An air throttle's needle spindle runs in this sleeve, which screws into a block and also carries a one-way lip ring. Heights are from its inner end. The block offers a 10 mm bore up to 4.6 mm, a ring space from 5 to 9.5, an M11 x 0.5 thread from there to a shoulder face at 14.5, and a 12 H7 bore that ends at 18; a 10 x 1 O-ring seals there. The lip ring has a 6 mm bore, a 1.6 mm thick heel and a lip reaching 2.8 mm forward.

The spindle shuts with a 118° cone on a 5 mm seat at 5.5. It has an M7 x 0.5 thread, at 9.3 to 16.4 when shut, and an 8.9 mm head with a 7 x 1 O-ring that travels between 17.5 and 25, where a 9 x 0.8 DIN 472 circlip stops it. Air at 10 bar must pass from seat to ring space, and a forced screwdriver adds 1.4 kN along the axis. We need 6,000 a year.

Needle, thread and head must share one axis, so barrel, seat, both threads and the 9 mm seal bore are turned in one chucking, from free-cutting C360 brass.

The lip ring sits in a 6.2 mm groove, which stretches its bore slightly. A 7.6 mm collar in front keeps it on. The 8.6 mm neck behind backs it against pressure and still leaves 20.5 mm² free in the 10 mm bore, more than the 19.6 mm² of the seat. The wall under the ring is only 0.6 mm, but the shut-off force passes above it.

Four 3 mm cross holes, 28 mm² together, lead to the ring space. The M7 tap runs 2.3 mm past the shut spindle's thread. The 11.96 mm barrel centres the sleeve and its step tightens on the block's shoulder. At the mouth, a ramp beside the circlip groove lets the spindle's O-ring pass uncut. The length of 27 mm leaves 1.2 mm outside the circlip.

CAD program (FreeCAD, mm):

```python
"""Sleeve."""

import FreeCAD as App
import Part
from FreeCAD import Vector
from math import radians, tan

DRILL_POINT, LEAD_ANGLE = 118, 30
LEAD = 0.1  # lead-in of the sleeve's barrel
POCKET_D = 12
POCKET_DEPTH = 3.5  # the sleeve's shoulder is tightened onto this floor
MOUNT_D, PITCH = 11, 0.5  # M11 x 0.5, DIN 13-3
UNDERCUT_FROM = 8.5
GLAND_W = 1.3
SLEEVE_L, SLEEVE_PROUD, SLEEVE_CHAMFER = 27, 9, 0.5
SLEEVE_D = POCKET_D - 0.04
MOUTH_D, MOUTH_CHAMFER = 9, 0.3
SHOULDER_Z = SLEEVE_L - SLEEVE_PROUD - POCKET_DEPTH
COLLAR_D, COLLAR_L, NOSE_D = 7.6, 3.1, 7  # keeps the lip ring on and carries the folded lip
HUB_D, HUB_L = 6.2, 1.6  # the lip ring's groove
NECK_D = 8.6  # backs the lip ring and leaves 20.5 mm2 for the free flow
MOUNT_Z = SLEEVE_L - SLEEVE_PROUD - UNDERCUT_FROM
MOUNT_RELIEF_D, RELIEF_W = 10.2, 1.1
SLEEVE_GLAND_D, SLEEVE_GLAND_Z = 10.4, SHOULDER_Z + 1
SEAT_D, SEAT_Z = 5, 5.5
CROSS_D, CROSS_Z, CROSS_HOLES = 3, 7.5, 4
THREAD_D = 7  # M7 x 0.5, DIN 13-3
CORE_D = THREAD_D - PITCH
TAPPED_Z, FLOOR_Z = 7, 17.2  # the tap goes 4.6 pitches past the thread of the shut spindle
STOP_Z, STOP_T, STOP_GROOVE_D, STOP_GROOVE_W = 25, 0.8, 9.4, 0.9
STOP_GROOVE_Z = STOP_Z + STOP_T - STOP_GROOVE_W


def point_length(d):
    """Length of a drill's point up to the diameter d."""
    return d / 2 / tan(radians(DRILL_POINT / 2))


def lead_length(rise):
    """Length of a lead-in cone that rises so much a side."""
    return rise / tan(radians(LEAD_ANGLE))


COLLAR_LEAD = lead_length((COLLAR_D - NOSE_D) / 2)
MOUNT_FULL_Z = MOUNT_Z + (MOUNT_D - MOUNT_RELIEF_D) / 2
STOP_RAMP_Z = STOP_GROOVE_Z - lead_length((STOP_GROOVE_D - MOUTH_D) / 2)


def turned(*profile):
    """Solid of revolution about z, from (diameter, z) corners."""
    points = [Vector(d / 2, 0, z) for d, z in profile]
    face = Part.Face(Part.makePolygon(points + points[:1]))
    return face.revolve(Vector(0, 0, 0), Vector(0, 0, 1), 360)


def groove(inner_d, outer_d, z, width):
    """The ring that a grooving tool takes away, from z upward."""
    return turned((inner_d, z), (outer_d, z), (outer_d, z + width), (inner_d, z + width))


# Outside: collar, neck, mounting thread and the barrel that centres it in the body
sleeve = turned(
    (0, 0), (NOSE_D, 0), (COLLAR_D, COLLAR_LEAD), (COLLAR_D, COLLAR_L), (NECK_D, COLLAR_L), (NECK_D, MOUNT_Z),
    (MOUNT_RELIEF_D, MOUNT_Z), (MOUNT_D, MOUNT_FULL_Z), (MOUNT_D, SHOULDER_Z),
    (SLEEVE_D - 2 * LEAD, SHOULDER_Z), (SLEEVE_D, SHOULDER_Z + lead_length(LEAD)),
    (SLEEVE_D, SLEEVE_L - SLEEVE_CHAMFER), (SLEEVE_D - 2 * SLEEVE_CHAMFER, SLEEVE_L), (0, SLEEVE_L))

# Inside: seat, needle chamber, thread and seal bore
chamber_z = SEAT_Z + point_length(CORE_D - SEAT_D)
sleeve = sleeve.cut(turned(
    (0, 0), (SEAT_D, 0), (SEAT_D, SEAT_Z), (CORE_D, chamber_z), (CORE_D, TAPPED_Z),
    (THREAD_D, TAPPED_Z), (THREAD_D, FLOOR_Z),
    (MOUTH_D, FLOOR_Z), (MOUTH_D, SLEEVE_L - lead_length(MOUTH_CHAMFER)),
    (MOUTH_D + 2 * MOUTH_CHAMFER, SLEEVE_L), (0, SLEEVE_L)))

# Thread relief, and grooves for the lip ring, the O-ring and the stop ring
sleeve = sleeve.cut(groove(MOUNT_RELIEF_D, SLEEVE_D, SHOULDER_Z - RELIEF_W, RELIEF_W))
sleeve = sleeve.cut(groove(HUB_D, SLEEVE_D, COLLAR_L, HUB_L))
sleeve = sleeve.cut(groove(SLEEVE_GLAND_D, SLEEVE_D, SLEEVE_GLAND_Z, GLAND_W))
sleeve = sleeve.cut(groove(MOUTH_D, STOP_GROOVE_D, STOP_GROOVE_Z, STOP_GROOVE_W))

# A ramp lets the spindle's O-ring pass that groove uncut
sleeve = sleeve.cut(turned((MOUTH_D, STOP_RAMP_Z), (STOP_GROOVE_D, STOP_GROOVE_Z), (MOUTH_D, STOP_GROOVE_Z)))

# Cross holes from the needle chamber to the ring space
cross_hole = Part.makeCylinder(CROSS_D / 2, NECK_D / 2, Vector(NECK_D / 4, 0, CROSS_Z), Vector(1, 0, 0))
for i in range(CROSS_HOLES):
    sleeve = sleeve.cut(cross_hole.rotated(Vector(0, 0, 0), Vector(0, 0, 1), i * 360 / CROSS_HOLES))

result = sleeve.removeSplitter()
Part.show(result)
```
